- This part carries a push button through the wall of an underwater housing and keeps 7.5 bar of sea water out.
- Datum: the wall's outer seat, a 21 mm flat. Heights are outward.
- Wall: aluminium, 14.2 mm thick, tapped M10 × 1. The hole's mouth is 16 mm wide and 1.45 mm deep for an 11 × 1.9 sealing ring.
- Plunger: 3 mm, sliding 2 mm, sealed by a 2.8 × 1.9 ring. A clip on it must stop against this part at height −15.
- Cap: 12 mm across. Its underside rests at height 12.5 and must be stopped at 10.5.
- Spring: 7 mm outside, 9 mm long at rest and 7 mm pressed, 10 to 18 N, standing on a 7 × 0.5 washer.
- It must be possible to tighten it from outside with a spanner.
- Sea water fills the outer end. 1,500 are needed a year.

Everything here is round and coaxial, and two seals depend on the finish, so the body is turned from 316 stainless bar. Sea water stands in the spring's bore, which rules out plain steel.

A 19 mm flange sits on the wall and squeezes the outer ring to 1.45 mm, or 24%. An 11 mm spigot centres that ring, and a relief behind it lets the M10 thread run out. Two flats 17 mm apart, above a 1.5 mm collar, take the spanner.

Inside, a 3.1 mm hole guides the plunger over 15 mm. The plunger's ring sits in a 6.1 mm bore: (6.1 − 3)/2 = 1.55 mm of room for 1.9 mm cord, an 18% squeeze that still lets it slide. A 30° mouth eases the ring in.

The spring's washer rests at height 3 and closes that seat. The 7.5 mm spring bore opens at 10.5 into a 12.5 mm bore, and this step stops the cap. The rim at 14 surrounds the cap's lower edge even at rest.

The model, in OpenSCAD:

```openscad
// Button body.

$fn = 96;

LEAD_ANGLE = 30;
SHORT_LEAD = 0.6;
// M10 x 1
GLAND_D = 19;
GLAND_FLATS = 17;
GLAND_COLLAR = 1.5;
GLAND_THREAD = 10;
GLAND_L = 15;
GLAND_SPIGOT = [11, 1.3];
GLAND_RELIEF = [8.6, 3.3];
BUTTON_H = 14;
BUTTON_STEP = 10.5;
BUTTON_FLOOR = 3;
STEM_D = 3;
CAP_D = 12;
SPRING_BORE = 7.5;
STEM_RING_SEAT = [6.1, 3];  // for a JIS P3 ring
LEAD_SLOPE = tan(LEAD_ANGLE);

// The flared mouth of a ring's seat, as [radius, z] corners from inside.
function lead_in(d, length, top = 0) =
    [[d / 2, top - length], [d / 2 + length * LEAD_SLOPE, top]];

// A flanged M10 x 1 plug with spanner flats. bore is its inside as [radius, z] corners, from the inner end outward.
module gland(high, bore) {
    spigot = GLAND_SPIGOT[0] / 2;
    seat = GLAND_SPIGOT[1];
    relief = GLAND_RELIEF[0] / 2;
    start = GLAND_RELIEF[1];
    r = GLAND_THREAD / 2;

    difference() {
        rotate_extrude()
            polygon(concat([
                [GLAND_D / 2 - 0.5, high],
                [GLAND_D / 2, high - 0.5],
                [GLAND_D / 2, 0],
                [spigot, 0],
                [spigot, -seat],
                [relief, -seat],
                [relief, -start],
                [r, -start],
                [r, 0.6 - GLAND_L],
                [r - 0.6, -GLAND_L]
            ], bore));

        // flats
        for (side = [-1, 1])
            translate([0, side * (GLAND_FLATS / 2 + 2), GLAND_COLLAR + high / 2])
                cube([GLAND_D, 4, high], center = true);
    }
}

stem = STEM_D / 2 + 0.05;
ring = STEM_RING_SEAT[0] / 2;
spring = SPRING_BORE / 2;
cap = CAP_D / 2 + 0.25;
floor_z = BUTTON_FLOOR - STEM_RING_SEAT[1];

gland(BUTTON_H, concat(
    [[stem, -GLAND_L], [stem, floor_z], [ring, floor_z]],
    lead_in(2 * ring, SHORT_LEAD, BUTTON_FLOOR),
    [[spring, BUTTON_FLOOR], [spring, BUTTON_STEP], [cap, BUTTON_STEP], [cap, BUTTON_H]]
));
```
